- The hidden bone of a service robot's arm: it holds one side of a tray.
- Datum: the elbow, where the upper arm's vertical axis meets the forearm's level axis.
- Top: meets a flange with a 16 mm bore, 257 above the elbow.
- Two posts with 10 mm spigots stand on the forearm, 258 and 352 ahead of the elbow.
- A lead with a 7.5 mm plug comes in at the top and leaves upward 316 ahead.
- Cover shells: at the elbow two bores, 66 across, meet on the arm's two axes; the wrist, 228 to 240 ahead, is open to 43.6 across.
- Load: 50 N down, 301 ahead; or, with the tray empty, up to 270 N down, 482 ahead, if a guest leans on it.
- 240 a year.

The lead has to run inside, so a tube is the natural bone: mild steel, 25 × 2 mm, bent once. Its 21 mm bore passes the plug easily.

The upright leg takes the most, 270 × 0.482 = 130 N m. With a section modulus of 770 mm³ that is 169 MPa, under the yield of 235.

The bend has a centre-line radius of 50 mm, twice the diameter. Its inner side then comes 33 mm from the datum, well short of the inner corner of the elbow's shell at 47 mm.

The forearm runs on to 368 mm, just past the front post. Its upper wall has two 10.2 mm holes that place the posts' spigots for welding, and an 8 mm hole for plug and lead. The lower wall stays whole.

The part in build123d (millimetres):

```python
"""Arm tube. The corner of its centre line is the origin."""

from build123d import *

ELBOW_Z = 821
THUMB_KEY_Y = -316
PLATE_T = 6
BAR_Z = 1090
TUBE_D, TUBE_WALL, TUBE_BEND, TUBE_END, TUBE_WAY = 25, 2, 50, -368, 8
FLANGE_Z = BAR_Z - 2 * PLATE_T
STUD_Y = (-258, -352)
STUD_SPIGOT = 10
CUT = Mode.SUBTRACT


def rod(d, start, way, long):
    return Solid.make_cylinder(d / 2, long, Plane(start, z_dir=way))


TUBE_TOP = FLANGE_Z - ELBOW_Z

with BuildPart() as p:
    with BuildLine(Plane.YZ) as path:
        FilletPolyline((0, TUBE_TOP), (0, 0), (TUBE_END, 0), radius=TUBE_BEND)
    with BuildSketch(Plane.XY.offset(TUBE_TOP)):
        Circle(TUBE_D / 2)
        Circle(TUBE_D / 2 - TUBE_WALL, mode=CUT)
    sweep(path=path.line)
    add([rod(STUD_SPIGOT + 0.2, (0, y, 0), (0, 0, 1), TUBE_D) for y in STUD_Y], mode=CUT)
    add(rod(TUBE_WAY, (0, THUMB_KEY_Y, 0), (0, 0, 1), TUBE_D), mode=CUT)

result = p.part
```
